- Turns air pressure into thrust in a double-acting cylinder of 38.1 mm bore.
- Datum: the face toward the rod.
- The rod is 11.07 mm across, with its shoulder at z = 3.5 tapered to 10.43 mm. Beyond it, a 3/8-24 stud reaches z = 18.5. The joint is permanent and must not leak.
- Two rubber U-cups, 30.2 mm inside, 38.1 mm outside and 4.0 mm long, seal against air from either side. They are stretched over the part.
- The end faces strike flat caps at both ends of a 25.4 mm stroke. The caps' faces are 44.45 mm apart.
- Thrust 1,890 N out and 1,800 N back at 17 bar. The blow at each end is 0.13 J.
- The bore is greased once, for life.
- 1,000 a year.

The caps' spacing less the stroke fixes the length: 44.45 - 25.4 = 19.05 mm. I turn the piston from 6061-T6 bar, with the rim, grooves, rod seat and thread in one chucking so that they run true.

At 37.8 mm, the outside clears the bore by 0.15 mm all round. The two cup grooves are 4.6 mm wide with 30.16 mm floors, each behind a 2.2 mm end land. The cups' lips face apart, so each seals one direction. A groove 2 mm wide and 0.8 mm deep between them stores grease.

The rod enters an 11.11 mm seat, 3.5 mm deep, which centres it as the thread draws it in. The rod's shoulder bears on about 14 mm² when pushing: 1,890 / 14.2 = 133 MPa, about half of yield even if the thread carries nothing. Anaerobic sealant locks and seals the stud.

CAD program (CadQuery, mm):

```python
"""Piston. Origin: the face toward the rod."""

import cadquery as cq

IN = 25.4
EDGE = 0.4  # broken edges
LEAD = 0.5  # chamfer on both rims
STUD_THREAD = (3 / 8 * IN, IN / 24, 8.5)  # 3/8-24 UNF
BORE = 1.5 * IN
PISTON_L, PISTON_D = 0.75 * IN, BORE - 0.3
CUP_SECTION = 5 / 32 * IN
CUP_GROOVE_D, CUP_GROOVE_W, PISTON_LAND = BORE - 2 * CUP_SECTION, 4.6, 2.2
GREASE_W, GREASE_DEPTH = 2, 0.8
ROD_SEAT = 3.5  # the rod's pilot in the piston
ROD_BORE = 7 / 16 * IN
CUP_GROOVES = (PISTON_LAND, PISTON_L - PISTON_LAND - CUP_GROOVE_W)

grooves = (
    cq.Workplane("XZ")
    .pushPoints([(CUP_GROOVE_D / 2, z) for z in CUP_GROOVES])
    .rect(CUP_SECTION, CUP_GROOVE_W, centered=False)
    .pushPoints([(PISTON_D / 2, PISTON_L / 2)])
    .rect(2 * GREASE_DEPTH, GREASE_W)
    .revolve(360, (0, 0, 0), (0, 1, 0))
)

piston = (
    cq.Workplane("XY")
    .circle(PISTON_D / 2)
    .extrude(PISTON_L)
    .edges("%CIRCLE")
    .chamfer(LEAD)
    .cut(grooves)
    .faces(">Z")
    .workplane(origin=(0, 0, PISTON_L))
    .hole(STUD_THREAD[0])
    .faces("<Z")
    .workplane(origin=(0, 0, 0))
    .hole(ROD_BORE, ROD_SEAT)
    .faces("<Z")
    .edges(cq.selectors.RadiusNthSelector(0))
    .chamfer(EDGE)
)

result = piston
```
